Cables enter an outdoor wall cabinet through its floor, which also closes the body below and carries the lower edge of the door's seal. Origin: middle of the door opening on the front face; y back, z up.

Requirements:
- Underside at z = −300. Inner faces of the side walls at x = ±298.8, of the back at y = 557.6; all three are welded to it.
- The side walls' front flanges, at y = 0 to 1.2, end at x = ±277.4, and the side edges of the opening are at x = ±275. The floor's front fits between them and is welded to them.
- Lower edge of the opening at z = −275. The door's foam, 10 mm wide and centred on z = −279, needs a flat face at y = −19.6.
- Equipment fills the space above z = −273 as far back as y = 470.
- Entries for one M63 gland (72 mm across flats, 55 mm high inside), two M32 glands and two M25 grommets.
- A snap-in drain valve for a 12.5 mm hole.
- No equipment stands on it; it holds the cables' entries.
- Rain from outside, condensate inside. 1,500 a year.

The M63 gland is too tall to stand under the equipment: there are only 26 to 29 mm between floor and bottom unit. All entries therefore go in a row behind y = 470. The large gland measures 83 mm across its corners, and a centre at y = 513 leaves 0.8 mm to the equipment and 1.8 mm to the floor's own rear flange. The 0.8 mm allows for the floor's fall, which leans the gland's top 0.6 mm forward.

The floor is 1.2 mm DC01, laser cut, since its holes have four different diameters, then bent on a press brake and powder coated after welding. Flanges 16 mm high on both sides and at the rear lap the walls for welding. The front rises 25 mm to the opening's edge, then folds forward and outward to make the sealing face.

Entry holes are 0.5 mm over the thread size: 63.5, 32.5 and 25.5 mm. The drain hole is in the middle, clear of the cable entries. On a flat floor nothing would lead the condensate there: the drain valve's rim, 0.6 mm high, would hold back 0.2 litres in puddles. So the floor has a cross-break, pressed before the flanges are bent: shallow creases from the four corners to the drain, which set the middle 3 mm lower. They fall 1 in 130, and the rim then holds back only 3 ml. They pass 23 mm clear of the large gland and further from the other entries, which all sit on flat sheet. The underside is at z = −300 along the walls and at −303 round the drain, where the glands' nuts still reach lower.

CAD program (CadQuery, mm):

```python
"""Floor."""

import cadquery as cq

T = 1.2  # skins, bent to an inside radius of one thickness
BEND = 2 * T
SEAM = 0.2  # root gap of butt and corner welds
HALF, DEPTH = 300, 560
OPENING = 275  # half the opening, both ways
FLANGE_X = OPENING + BEND  # where the sides' front flanges end
LAP = 16  # weld flanges of floor and top
ENTRY_Y = 513  # behind the rack; the large gland's dome just turns clear of the back
DRAIN_D = 12.5  # in the floor's middle, its lowest point
FALL, BREAK_EDGE = 3, 8  # the cross-break: how much it lowers the middle, and how far inside the body's outline it starts
BIG_GLAND_X, GLAND_X, GROMMET_X = -155, (-45, 30), (100, 160)
BIG_GLAND, GLAND, GROMMET = 63, 32, 25  # metric cable entries
DOOR_DEPTH, DOOR_GAP = 19, 5.5
DOOR_Y = -DOOR_GAP - DOOR_DEPTH
SKIN_Y = DOOR_Y + T
GASKET_T = 6
SQUEEZE = 2.3
LIP, LIP_RETURN = SQUEEZE - GASKET_T - SKIN_Y, 8  # the body's gutter, which the gasket seals on


def section(workplane, t, *points):
    """Bent sheet of thickness t, about its centre line, with square bends."""
    r = 1.5 * t
    points = [cq.Vector(*p) for p in points]
    sheet = workplane
    for line in (points, points[::-1]):  # up one face of the sheet and back down the other
        ways = [(b - a).normalized() for a, b in zip(line, line[1:])]
        sides = [cq.Vector(-w.y, w.x) * (t / 2) for w in ways]
        first, last = line[0] + sides[0], line[-1] + sides[-1]
        sheet = sheet.moveTo(first.x, first.y) if line is points else sheet.lineTo(first.x, first.y)
        for i, corner in enumerate(line[1:-1]):
            centre = corner + (ways[i + 1] - ways[i]) * r
            start = corner - ways[i] * r + sides[i]
            end = corner + ways[i + 1] * r + sides[i + 1]
            middle = centre + (start + end - centre * 2).normalized() * (start - centre).Length
            sheet = sheet.lineTo(start.x, start.y).threePointArc((middle.x, middle.y), (end.x, end.y))
        sheet = sheet.lineTo(last.x, last.y)
    return sheet.close()


def gutter():
    """Centre line of the lip: (distance from the opening's middle, y)."""
    return (OPENING + T / 2, T / 2), (OPENING + T / 2, T / 2 - LIP), (OPENING + LIP_RETURN, T / 2 - LIP)


def pan(level):
    """Floor or top, with its outer face at this level: weld flanges on three edges and the gutter in front."""
    way = 1 if level > 0 else -1
    z, lap, x, rear = level - way * T / 2, level - way * LAP, HALF - 1.5 * T, DEPTH - 2.5 * T
    back = section(cq.Workplane("YZ"), T, (rear, lap), (rear, z), (BEND, z)).extrude(HALF - T - BEND, both=True)
    front = section(
        cq.Workplane("YZ"), T, (rear - BEND, z), (T / 2, z), (T / 2, way * FLANGE_X)
    ).extrude(FLANGE_X - SEAM, both=True)
    tabs = (  # reaches the sides' front flanges
        cq.Workplane("XY", origin=(0, BEND, z))
        .pushPoints([(k * (FLANGE_X + HALF - BEND) / 2, 0) for k in (-1, 1)])
        .box(HALF - BEND - FLANGE_X - 2 * T, 2 * (T - SEAM), T)
    )
    lip = section(
        cq.Workplane("YZ"), T, (T / 2, level - way * BEND), *[(y, way * u) for u, y in gutter()]
    ).extrude(OPENING - SEAM, both=True)
    lip_return = cq.Workplane(
        "XY", origin=(0, T / 2 - LIP, way * (FLANGE_X + OPENING + LIP_RETURN) / 2)
    ).box(2 * (FLANGE_X - SEAM), T, LIP_RETURN - BEND)
    sides = section(
        cq.Workplane("XZ", origin=(0, BEND, 0)), T, (-x, lap), (-x, z), (x, z), (x, lap)
    ).extrude(-(DEPTH - 2 * T - 2 * BEND))
    return back.union(front).union(tabs).union(lip).union(lip_return).union(sides)


def cross_break(level):
    """The hollow under this level, with creases from its corners to the drain."""
    return (
        cq.Workplane("XY", origin=(0, DEPTH / 2, level - FALL))
        .rect(DRAIN_D / 2, DRAIN_D / 2)  # the drain's hole takes this flat away
        .workplane(offset=FALL)
        .rect(2 * (HALF - BREAK_EDGE), DEPTH - 2 * BREAK_EDGE)
        .loft(ruled=True)
    )


floor = pan(-HALF).union(cross_break(-HALF)).cut(cross_break(T - HALF))

# EN 62444 metric entries
for places, d in (([BIG_GLAND_X], BIG_GLAND), (GLAND_X, GLAND), (GROMMET_X, GROMMET)):
    floor = floor.cut(
        cq.Workplane("XY", origin=(0, 0, -HALF - 2 * FALL))  # from well below the fall
        .pushPoints([(x, ENTRY_Y) for x in places])
        .circle((d + 0.5) / 2)
        .extrude(3 * FALL)
    )
floor = floor.cut(cq.Workplane("XY", origin=(0, DEPTH / 2, -HALF - 2 * FALL)).circle(DRAIN_D / 2).extrude(3 * FALL))

result = floor
```
